A small robot's turning head needs something to stand on, and its leads need a hidden way down.

Datum: the centre of the neck's rear end, with its axis 10.65 mm above a flat deck. x is forward, z up.

- A saddle 17 mm long holds the rear end down. It is shaped for 21.3 mm, and a peg of 6 mm reaches 2.4 mm into the part from above at x = 8.5.
- The head's bracket lies level at z = 58.65, around x = 87. Two 3.5 mm bolts fix it crosswise, at (84.9, 43.1) and (73.6, 31.8).
- Two three-wire leads pass inside, with plugs 2.6 x 7.9 x 14 mm, and go in after the bolts.
- Push on the head: 10 N backward, 85 mm above the datum.
- One a year, at low cost.

Half-inch PVC conduit is 21.3 mm outside, just what the saddle wants, and costs next to nothing. Its 15.8 mm bore leaves 6 mm beside a cross bolt, so the plugs slip past. The push bends it with 850 N mm on 661 mm³, or 1.3 MPa, which is no load at all for PVC.

From a straight foot of 17 mm the pipe is bent warm by 45° on a 60 mm radius, and a straight length of 58 mm follows. Both bolts fall in that straight part, where a flat bracket can lie along the pipe's side. The top is mitred level at 58.65 mm, so the bracket's table has a flat edge to sit on, and the slanting cut widens the mouth for the leads.

The bolt holes are 3.6 mm, a close fit, because their play would show as a nodding head. A 6.2 mm hole in the top of the foot takes the saddle's peg. The wall is 2.75 mm thick, so the peg keys the pipe without reaching into the bore.

CAD program (build123d, mm):

```python
"""Neck. Its origin is the middle of its foot's open end."""

from math import cos, radians, sin
from build123d import *

UP = (Align.CENTER, Align.CENTER, Align.MIN)
CROSS_BOLT_HOLE = 3.6
SERVO_W = 20
REAR_D = 68
REAR_Z = REAR_D / 2
BASE_Z, BASE_T = REAR_Z + SERVO_W / 2, 12.7
DECK = BASE_Z + BASE_T
NECK_D, NECK_WALL = 21.3, 2.75
NECK_X, NECK_FOOT, NECK_R, NECK_BEND, NECK_TOP = 99, 17, 60, 45, 126
NECK_Z = DECK + NECK_D / 2
NECK_WAY = Vector(cos(radians(NECK_BEND)), 0, sin(radians(NECK_BEND)))
NECK_KNEE = Vector(NECK_X + NECK_FOOT + NECK_R * NECK_WAY.Z, 0, NECK_Z + NECK_R * (1 - NECK_WAY.X))
NECK_RISE = (NECK_TOP - NECK_KNEE.Z) / NECK_WAY.Z
NECK_MOUTH = NECK_KNEE + NECK_WAY * NECK_RISE
CROSS_BOLTS = [NECK_MOUTH - NECK_WAY * down for down in (22, 38)]  # two, so that a bump can't tip the head back
STRAP_X = NECK_X + NECK_FOOT / 2
PEG_HOLE = 6.2

start = Vector(NECK_X, 0, NECK_Z)
with BuildPart() as neck:
    with BuildLine():
        foot = Line((0, 0, 0), (NECK_FOOT, 0, 0))
        bend = TangentArc(foot @ 1, NECK_KNEE - start, tangent=(1, 0, 0))
        Line(bend @ 1, NECK_MOUTH - start + NECK_WAY * NECK_D)
    with BuildSketch(Plane.YZ):
        Circle(NECK_D / 2)
        Circle(NECK_D / 2 - NECK_WALL, mode=Mode.SUBTRACT)
    sweep()
    split(bisect_by=Plane.XY.offset(NECK_TOP - NECK_Z), keep=Keep.BOTTOM)
    with Locations(*[Plane(bolt - start, z_dir=(0, 1, 0)) for bolt in CROSS_BOLTS]):
        Cylinder(CROSS_BOLT_HOLE / 2, 2 * NECK_D, mode=Mode.SUBTRACT)
    with Locations((STRAP_X - NECK_X, 0, 0)):
        Cylinder(PEG_HOLE / 2, NECK_D, align=UP, mode=Mode.SUBTRACT)

result = neck.part
```
